Cooling air enters a cabinet through a foam mat on its outside. A welded wire grid holds the mat against the wall, and this is the plain upright of that grid. Other uprights hook the grid to the wall.

Requirements, from the wall's face and the mat's lower edge:
- The mat is 900 mm high and 15 mm thick. It must be pressed lightly, kept from moving up or down, and still slide out sideways for washing.
- Eleven level bars of 4 mm wire cross the upright on its outer side and are welded to it. The first is 15 mm above the mat's lower edge, the others follow at 87 mm.
- The upright rests on the wall but is not fixed to it.
- Indoor air, some damp after washing.
- 4000 a year, five per cabinet.

Wire of the bars' own 4 mm makes an even cross weld, so I bend the upright from the same mild steel. The whole grid is zinc plated after welding, which also covers the weld spots.

The shape is a flat U. Its long side stands with its middle 15 mm from the wall, so 13 mm remain for the 15 mm mat, and the foam is squeezed by 2 mm. That holds it, yet lets it slide.

Both ends turn in to the wall, 904 mm apart between centres. Inside them are exactly 900 mm, so they stop the mat above and below. They also prop the grid off the wall. The bends have a 6 mm radius at the wire's centre; the straight part between them takes all eleven bars.

The part in FreeCAD (millimetres):

```python
"""Grid upright, where it stands in the cabinet: the wall's face is at x = 643.5, with +x outward, and the mat's lower edge at z = 540."""

import math
import FreeCAD as App
import Part
from FreeCAD import Vector

LENGTH = 1290
HALF_L = LENGTH / 2
SHEET = 1.5
END_X = HALF_L - SHEET  # the wall's outer face
MAT_Z0 = 540
MAT_Z1 = 1440
MAT = 15
WIRE = 4
WIRE_BEND = 1.5 * WIRE
GRID_END_ZS = (MAT_Z0 - WIRE / 2, MAT_Z1 + WIRE / 2)  # the uprights wrap round the mat
GRID_X = END_X + MAT  # the uprights press into the mat

bottom, top = GRID_END_ZS
bend_x = GRID_X - WIRE_BEND
crown_x = bend_x + WIRE_BEND * math.sqrt(0.5)
crown_dz = WIRE_BEND * (1 - math.sqrt(0.5))

start = Vector(END_X, 0, top)
top_in = Vector(bend_x, 0, top)
top_crown = Vector(crown_x, 0, top - crown_dz)
top_out = Vector(GRID_X, 0, top - WIRE_BEND)
bottom_in = Vector(GRID_X, 0, bottom + WIRE_BEND)
bottom_crown = Vector(crown_x, 0, bottom + crown_dz)
bottom_out = Vector(bend_x, 0, bottom)
end = Vector(END_X, 0, bottom)

path = Part.Wire([
    Part.makeLine(start, top_in),
    Part.Arc(top_in, top_crown, top_out).toShape(),
    Part.makeLine(top_out, bottom_in),
    Part.Arc(bottom_in, bottom_crown, bottom_out).toShape(),
    Part.makeLine(bottom_out, end),
])
section = Part.Wire([Part.makeCircle(WIRE / 2, start, Vector(1, 0, 0))])
wire = path.makePipeShell([section], True, False)

result = wire
Part.show(result)
```
